A floating tidal turbine's hull is a closed tube of 1,150 mm outside radius, and this piece forms a plain length of its skin, on one side of the horizontal plane through the axis. Measured along the axis, the neighbouring lengths meet it at 0 and 2,000 mm, and the opposite side meets it along that plane; ring frames inside are cut to suit it. The worst load is the launch lift, when the 100 t hull hangs from points 12.5 and 29.3 m from its bow and bends with about 2.3 MN m. The sea stands outside, at no more than 2.3 m head, and the joints must be watertight and as strong as the skin. The plate-cutting table takes 4 by 2 m. Fifteen are needed a year.

The half girth decides how this is made: π × 1,140 mm is 3.58 m, so half a ring 2 m long comes out of one flat blank on the 4 by 2 m table. The blank is cut from S355 plate and rolled, with no tooling to pay for.

With 19.05 mm plate the whole tube has a section modulus of π × 1.14² × 0.019 = 0.078 m³. The lift's 2.3 MN m then gives about 30 MPa, far below the steel's yield.

All four edges are butt welds that must be as strong as the skin, so they are bevelled 30° from outside and leave a 2 mm root face at the inner surface. The root can be gouged and sealed from inside the hull.

CAD program (build123d, mm):

```python
"""Shell. Half a strake, bevelled all round. Openings: (diameter, z, angle)."""

import math
from build123d import *

T19 = 19.05
FIT_UP = 0.1  # gap at a welded seam
V_BEVEL = 30
ROOT_FACE = 2
HULL_R = 1150
HULL_T = T19
INSIDE_R = HULL_R - HULL_T
STRAKE = 2000
CUT = Mode.SUBTRACT


def sin(degrees):
    return math.sin(math.radians(degrees))


def cos(degrees):
    return math.cos(math.radians(degrees))


def tan(degrees):
    return math.tan(math.radians(degrees))


def ring(count, pcd, start=None):
    """Points on a pitch circle; they straddle the x axis unless a start angle is given."""
    start = 180 / count if start is None else start
    return [(pcd / 2 * cos(start + 360 * k / count), pcd / 2 * sin(start + 360 * k / count)) for k in range(count)]


def half_section(profile):
    """The section of a turned piece, from (diameter, z) corners."""
    with BuildSketch(Plane.XZ) as section:
        Polygon(*[(d / 2, z) for d, z in profile], align=None)
    return section.sketch


def arc_section(radius, wall, angle=360):
    """The section of a rolled plate, with the middle of its arc on +x."""
    with BuildSketch() as section:
        Circle(radius)
        Circle(radius - wall, mode=CUT)
        if angle < 360:
            Polygon((0, 0), *[(2 * radius * cos(k * angle / 4), 2 * radius * sin(k * angle / 4)) for k in range(-2, 3)], align=None, mode=Mode.INTERSECT)
    return section.sketch


BEVEL_DEPTH = T19 - ROOT_FACE


def end_bevel(radius, z, way, angle, reach=30):
    """The section of what a bevel takes from the outside of a shell's end at z; the shell lies that way from it."""
    root = radius - BEVEL_DEPTH
    return half_section([(2 * (root + r), z + way * along * tan(angle)) for r, along in ((-1, -1), (reach, -1), (reach, reach))])


def bevel_sides(radius, length):
    """Bevels the two long edges of a half shell from outside."""
    with BuildSketch(mode=Mode.PRIVATE) as wedges:
        for s in (1, -1):
            Polygon(*[(x * tan(V_BEVEL), s * (radius - BEVEL_DEPTH + y)) for x, y in ((-1, -1), (T19, T19), (-1, T19))][::s], align=None)
    extrude(wedges.sketch, length, mode=CUT)


def square_cut(radius, edge, beyond=None):
    """What is cut from a plate before it is rolled: its edge, (radians, z), stands square to the plate.
    The edge is a closed curve, or an open one with all taken away as far as z = beyond."""
    outlines = []
    for x in (0.3 * radius, 1.1 * radius):
        points = [Vector(x, x * math.tan(a), z) for a, z in edge]
        closed = beyond is None
        curve = Edge.make_spline(points, periodic=closed, parameters=list(range(len(points) + closed)))
        back = [] if closed else [points[-1], Vector(x, points[-1].Y, beyond), Vector(x, points[0].Y, beyond), points[0]]
        outlines.append(Wire([curve, *(Edge.make_line(a, b) for a, b in zip(back, back[1:]))]))
    return Solid.make_loft(outlines, ruled=True)


def opening(inside, d, z, angle=0):
    """Cuts the opening for a tube of diameter d that stands radially in a shell of that inside radius."""
    edge = [(math.asin(x / inside), z + y) for x, y in ring(48, d + 2 * FIT_UP)]
    add(square_cut(inside + T19, edge).rotate(Axis.Z, angle), mode=CUT)


length = STRAKE
openings = ()

with BuildPart() as part:
    extrude(arc_section(HULL_R, HULL_T, 180), length)
    for z, way in ((0, 1), (length, -1)):
        revolve(Rot(0, 0, 180) * end_bevel(HULL_R, z, way, V_BEVEL), mode=CUT)
    bevel_sides(HULL_R, length)
    for d, z, angle in openings:
        opening(INSIDE_R, d, z, angle)

result = part.part
```
